A robot's turret turns on a vertical axis and carries the arm's shoulder axis, which runs across it 75 mm forward and 136 mm above the sole. Below is a steel hub with an 80 spigot 3.7 high, twelve M8 screws on a 172 circle, a 12 mm dowel at radius 80 and cables rising through a 57 bore; on the right a reducer's 132 carrier faces the turret 24 from the centre plane, with nine M10 threads on an 84 circle and a 12 mm pin hole 56 out, inside a 156 barrel and, from 60 to 72, a 183 flange; on the left, at 11, sits its motor, with a 110 pilot and four M8 on a 145 circle. A steel ring, 3 mm thick, 103 outside and 60 inside, goes under the heads of the carrier's M10 screws. The arm's 26 mm stop sleeve, 118 from the shoulder axis, must be met just beyond 118° either side of upright, peak torques are 1,500 N m at the shoulder and 1,200 about the vertical, cable brackets need places, the reducer's grease needs an M8 outlet at the top, an optional stop dog needs two M10 threads, 32 apart, at the back of the foot, and 1,000 are needed a year.

The turret is a round foot with an upright wall beside it. That is a shape for a cored sand casting, and A356 keeps the swinging mass down.

Carrier and motor faces lie 35 mm apart. From the motor's side I sink a 104 mm room, 19 deep, for the carrier screws' heads, which leaves a 16 mm wall to clamp. Nine M10 of class 12.9 at 38 kN then hold 9 × 38 × 0.15 × 0.042 = 2.15 kN m by friction, above the 1.5 needed. They must not go in without their steel ring: a bare head would press the casting with 38,000 / 106 = 360 MPa, beyond the yield of A356. Through 3 mm of steel the load spreads to some 22 mm round each screw, and the pressure falls to about 130.

The reducer sits in a stepped recess, 188 mm wide round its flange, which keeps the arm close. Elsewhere the 48 mm wall is pocketed to a 12 mm web.

The stop blocks are cast on, with faces at 126°. The sleeve's radius covers 6.3°, so it touches at about 120°, with 1,500 / 0.118 = 12.7 kN.

The cables leave through the open top of the foot, and cast pads take the brackets.

The model, in CadQuery:

```python
"""Turret. x points forward and y to the left, from the vertical axis; z counts from the underside of the robot's base,
so the sole lies at 314 and the shoulder axis at 450."""

import math
import cadquery as cq

SHOULDER_X, SHOULDER_Z = 75, 450
TOP, RIGHT, FRONT = "XY", "XZ", "YZ"  # they look along +z, -y and +x
CENTRE = (0, 0)
STOCK = 3  # on cast faces that are machined
PITCH = {3: 0.5, 4: 0.7, 5: 0.8, 6: 1, 8: 1.25, 10: 1.5, 12: 1.75, 16: 2}
TAP_DRILL = {3: 2.5, 4: 3.3, 5: 4.2, 6: 5, 8: 6.8, 10: 8.5, 12: 10.2, 16: 14}
CLEARANCE = {3: 3.4, 4: 4.5, 5: 5.5, 6: 6.6, 8: 9, 10: 11, 16: 18}
COUNTERBORE = {3: 6.2, 4: 7.8, 5: 9.5, 6: 11, 8: 14.5, 10: 17.5, 16: 25}
DRILL_POINT = 140
SQUEEZED = 0.8  # what is left of an O-ring's cord or of a gasket's thickness


def polar(radius, angle, about=CENTRE):
    return about[0] + radius * math.cos(math.radians(angle)), about[1] + radius * math.sin(math.radians(angle))


def bolt_circle(d, count, first=0, about=CENTRE):
    return [polar(d / 2, first + k * 360 / count, about) for k in range(count)]


def corners(x0, y0, x1, y1):
    return [(x0, y0), (x1, y0), (x1, y1), (x0, y1)]


def square(side, about=CENTRE):
    return corners(about[0] - side / 2, about[1] - side / 2, about[0] + side / 2, about[1] + side / 2)


def outline(points, r=0):
    """A wire through points (x, y), its corners rounded by r, or each by a third number."""
    face = cq.Face.makeFromWires(cq.Wire.makePolygon([cq.Vector(*p[:2]) for p in points], close=True))
    for x, y, *own in points:
        radius = own[0] if own else r
        if radius:
            corner = min(face.Vertices(), key=lambda v: (v.Center() - cq.Vector(x, y)).Length)
            face = face.fillet2D(radius, [corner])
    return face.outerWire()


def pad(plane, start, end, wire, edge=0):
    """Extrudes a wire between two levels of the plane; edge rounds its far end."""
    base = cq.Workplane(plane).workplane(offset=start)
    body = base.placeSketch(cq.Sketch().face(wire)).extrude(end - start)
    if edge:
        far = cq.selectors.DirectionMinMaxSelector(base.plane.zDir * (1 if end > start else -1))
        body = body.faces(far).edges().fillet(edge)
    return body


def boss(plane, start, end, d, point=CENTRE, edge=0):
    """A round boss between two levels of the plane; edge rounds its far end."""
    return pad(plane, start, end, cq.Wire.makeCircle(d / 2, cq.Vector(*point), cq.Vector(0, 0, 1)), edge)


def blend(piece, radius, *spots):
    """Fillets the edges whose middles lie at these spots."""
    for spot in spots:
        edge = min(piece.edges().vals(), key=lambda e: (e.positionAt(0.5) - cq.Vector(*spot)).Length)
        piece = piece.newObject([edge]).fillet(radius)
    return piece


# A side is a face at a level of a plane; it looks along (1) or against (-1) the plane's normal.
def sunk(side, depth):
    plane, level, way = side
    return plane, level - way * depth, way


def turned(side, points, profile):
    """Turned tools at points of a side; their profile (r, z) has z out of the metal."""
    plane, level, way = side
    tool = cq.Workplane("XZ").polyline([(r, way * z) for r, z in profile]).close().revolve().val()
    return (
        cq.Workplane(plane)
        .workplane(offset=level)
        .pushPoints(points)
        .eachpoint(lambda place: tool.moved(place), True)
    )


def facing(side, box):
    plane, level, way = side
    return pad(plane, level, level + way * (STOCK + 1), outline(corners(*box)))


def seat(side, d, depth, point=CENTRE, lead=0.5):
    """lead is the chamfer at the mouth."""
    r = d / 2
    mouth = [(r, -lead), (r + lead, 0)] if lead else []
    return turned(side, [point], [(0, -depth), (r, -depth), *mouth, (r + lead, 1), (0, 1)])


def drill_tip(d, angle=DRILL_POINT):
    return d / 2 / math.tan(math.radians(angle / 2))


def holes(side, points, d, depth, head_d=0, head_depth=0, reamed=False, angle=DRILL_POINT):
    """Drilled holes, with a counterbore if head_d is given."""
    r, head = d / 2, head_d / 2
    mouth = [(r, -head_depth), (head, -head_depth), (head, 0.5)] if head else [(r, 0.5)]
    end = [(0, -depth - drill_tip(d, angle))]
    if reamed:  # the drill goes 2 deeper
        drill = d - 0.2
        end = [(0, -depth - 2 - drill_tip(drill)), (drill / 2, -depth - 2), (drill / 2, -depth)]
    return turned(side, points, [*end, (r, -depth), *mouth, (0, 0.5)])


def taps(side, points, size, depth):
    core, r = TAP_DRILL[size] / 2, size / 2
    drilled = depth + 2.5 * PITCH[size]
    profile = [(0, -drilled - drill_tip(2 * core)), (core, -drilled), (core, -depth), (r, -depth), (r, 0.5), (0, 0.5)]
    return turned(side, points, profile)


def pair(about, pitch, angle=0):
    return bolt_circle(pitch, 2, angle, about)


DOWEL_DEEP = 10  # the large dowels, in each of their two pieces
MOTOR_PILOT = (110, 4)  # d, length
MOTOR_BOLT_D = 145
REDUCER_FACE = 48
CARRIER_D = 132
CARRIER_BOLTS = (84, 10)  # circle, size
CARRIER_DOWEL = (12, 56)  # d, and how far out it stands
MOTOR_Z = 83
ROOM = (104, 19)  # d and depth of the room for the carrier bolts' heads, under the motor

BRACKET_PITCH = 24
ARM_BRACKET_PITCH = 60
TURRET_BOLTS = bolt_circle(172, 12)  # from below, with their heads on the steel hub
TURRET_DOWEL = [polar(80, -45)]
SHOULDER = (SHOULDER_X, SHOULDER_Z)
TURRET_SOLE, DECK_TOP, TURRET_FACE, TURRET_BACK, J2_FACE = 314, 350, 70, 22, 72
SOLE = (TOP, TURRET_SOLE, -1)
J2_CARRIER, J2_MOTOR = (RIGHT, J2_FACE - REDUCER_FACE, 1), (RIGHT, J2_FACE - MOTOR_Z, -1)
J2_STOP_ANGLE = 126
TURRET_WALL = [(-76, 330), (-76, 455, 60), (-42, 518, 80), (20, 552, 90), (106, 552, 90), (186, 500, 70), (209, 450, 90),
               (208, 366, 50), (180, 330, 24)]
TURRET_POCKETS = [[(-66, 414), (-24, 414), (-30, 450), (-20, 505), (-38, 500), (-66, 450)], corners(-66, 356, -8, 382),
                  [(160, 364), (186, 356), (199, 376), (199, 440), (180, 440), (172, 400)]]
TURRET_BRACKET_SIDE, TURRET_BRACKET_AT = (RIGHT, 105, 1), (15, 341)
TURRET_TIE_SIDE, TURRET_TIE_AT = (RIGHT, 20, -1), (-56, 398)
TURRET_DOG_SIDE, TURRET_MARK_SIDE = (FRONT, -105, -1), (RIGHT, 78, 1)
J2_MARK = 54  # the angle of the zero mark


def about_shoulder(angle):
    return cq.Location((SHOULDER_X, SHOULDER_Z, 0), (0, 0, 1), angle)


def cast_turret():
    turret = pad(RIGHT, TURRET_FACE, TURRET_BACK, outline(TURRET_WALL)).faces("<Y or >Y").edges().fillet(6)
    deck = (
        cq.Workplane("XZ")
        .polyline([(0, TURRET_SOLE - STOCK), (96, TURRET_SOLE - STOCK), (96, 322), (103, 329), (103, DECK_TOP - 4),
                   (99, DECK_TOP), (0, DECK_TOP)])
        .close()
        .revolve()
    )
    turret = turret.union(deck)
    sections = [
        outline(square(side, SHOULDER), r).moved(cq.Location(cq.Plane.named(RIGHT, (0, -level, 0))))
        for level, side, r in ((24, 186, 80), (-5, 138, 18))
    ]
    turret = turret.union(cq.Workplane(obj=cq.Solid.makeLoft(sections)))
    turret = (
        turret
        .union(pad(RIGHT, 0, J2_MOTOR[1] - STOCK, outline(square(134, SHOULDER), 16)))
        .union(pad(RIGHT, 30, -4, outline(corners(38, 340, 98, 390))))
        .union(pad(TOP, 330, 344, outline([(-60, -78), (-118, -72, 8), (-122, -40, 8), (-80, -20)]), edge=3))  # transport lug
        .union(pad(FRONT, -70, -86, outline(corners(-66, 419, -34, 459), 6), edge=3))
        .union(pad(RIGHT, 60, TURRET_BRACKET_SIDE[1] + STOCK, outline(corners(-25, 330, 55, DECK_TOP), 3)))
        .union(pad(RIGHT, 60, 79, outline([(70, 331), (150, 331), (172, 362), (150, 372), (124, 349), (70, 349)], 4), edge=3))
        .union(pad(RIGHT, 50, 84, outline(corners(132, 326, 158, 341), 3), edge=2))
        .union(pad(RIGHT, 50, 84, outline(corners(80, 326, 94, 348), 3), edge=2))
        .union(pad(RIGHT, 60, TURRET_MARK_SIDE[1], outline(corners(95, -7, 103, 7), 2).moved(about_shoulder(J2_MARK)), edge=1))
        .union(pad(RIGHT, 30, TURRET_TIE_SIDE[1] - 2, outline(corners(-75, 388, -37, 408), 4)))
    )
    for way in (1, -1):
        block = outline(corners(102, -way * 22, 134, 0), 3).moved(about_shoulder(90 - way * J2_STOP_ANGLE))
        turret = turret.union(pad(RIGHT, 60, 88, block, edge=2))
    for pocket in TURRET_POCKETS:
        turret = turret.cut(pad(RIGHT, 21, 58, outline(pocket, 7), edge=5))
    turret = (
        turret
        .cut(boss(RIGHT, 100, 50, 188, SHOULDER))
        .cut(boss(RIGHT, 60, J2_CARRIER[1] + 4, 166, SHOULDER, edge=3))
        .cut(boss(RIGHT, -20, 5, 98, SHOULDER))
        .cut(boss(RIGHT, 0, 40, 36, SHOULDER))
    )
    core = (
        cq.Workplane("XZ")
        .polyline([(0, 300), (29, 300), (29, 336), (33, 345), (33, DECK_TOP + 2), (18, 372), (0, 372)])
        .close()
        .revolve()
    )
    turret = turret.cut(core)
    turret = blend(turret, 6, (6, -22, 519))
    turret = blend(turret, 3, (-19, -50, SHOULDER_Z), (-87, -54, 344))
    return turret.union(pad(FRONT, -88, TURRET_DOG_SIDE[1], outline(corners(-27, 328, 27, 349), 3), edge=1.5))


casting = cast_turret()

# sole and hub
piece = (
    casting
    .cut(facing(SOLE, (-98, -98, 98, 98)))
    .cut(seat(SOLE, 80, 4))
    .cut(holes(SOLE, TURRET_DOWEL, 12, DOWEL_DEEP + 0.5, reamed=True))
    .cut(taps(SOLE, TURRET_BOLTS, 8, 22))
)

# grease outlet: a spot face with an M8 thread and a passage
outlet, outlet_at = (TOP, SHOULDER_Z + 85, 1), [(SHOULDER_X, -2.5)]
piece = (
    piece
    .cut(holes(outlet, outlet_at, TAP_DRILL[8], 44, COUNTERBORE[8], 16.5))
    .cut(taps(sunk(outlet, 16.5), outlet_at, 8, 10))
)

# carrier seat and dowel
piece = (
    piece
    .cut(seat(sunk(J2_CARRIER, -4), CARRIER_D, 4, SHOULDER, lead=0))
    .cut(holes(J2_CARRIER, [polar(CARRIER_DOWEL[1], 0, SHOULDER)], CARRIER_DOWEL[0], DOWEL_DEEP + 0.5, reamed=True))
)

# bracket pad
piece = (
    piece
    .cut(facing(TURRET_BRACKET_SIDE, (-30, 326, 60, DECK_TOP + 1)))
    .cut(taps(TURRET_BRACKET_SIDE, pair(TURRET_BRACKET_AT, ARM_BRACKET_PITCH), 6, 12))
)

# motor face, room for the bolt heads, motor pilot, carrier bolts and motor screws
carrier_points = bolt_circle(CARRIER_BOLTS[0], 9, 20, SHOULDER)
wall = MOTOR_Z - REDUCER_FACE - ROOM[1]
piece = (
    piece
    .cut(facing(J2_MOTOR, (5, 380, 145, 520)))
    .cut(seat(J2_MOTOR, *ROOM, SHOULDER, lead=0))
    .cut(seat(J2_MOTOR, MOTOR_PILOT[0], MOTOR_PILOT[1] + SQUEEZED * 1.5, SHOULDER))  # an O-ring of 1.5 cord lies under the pilot's end
    .cut(holes(sunk(J2_MOTOR, ROOM[1]), carrier_points, CLEARANCE[CARRIER_BOLTS[1]], wall + 0.5))
    .cut(taps(J2_MOTOR, bolt_circle(MOTOR_BOLT_D, 4, 45, SHOULDER), 8, 16))
)

# tie bracket
piece = (
    piece
    .cut(seat(sunk(TURRET_TIE_SIDE, -2), 50, 2, TURRET_TIE_AT, lead=0))
    .cut(taps(TURRET_TIE_SIDE, pair(TURRET_TIE_AT, BRACKET_PITCH), 5, 10))
)

# bolts of the optional J1 dog, and the zero mark
piece = (
    piece
    .cut(taps(TURRET_DOG_SIDE, pair((0, 339), 32), 10, 15))
    .cut(holes(sunk(TURRET_MARK_SIDE, -1), [polar(99, J2_MARK, SHOULDER)], 3, 2.5, angle=118))
)

result = piece
```
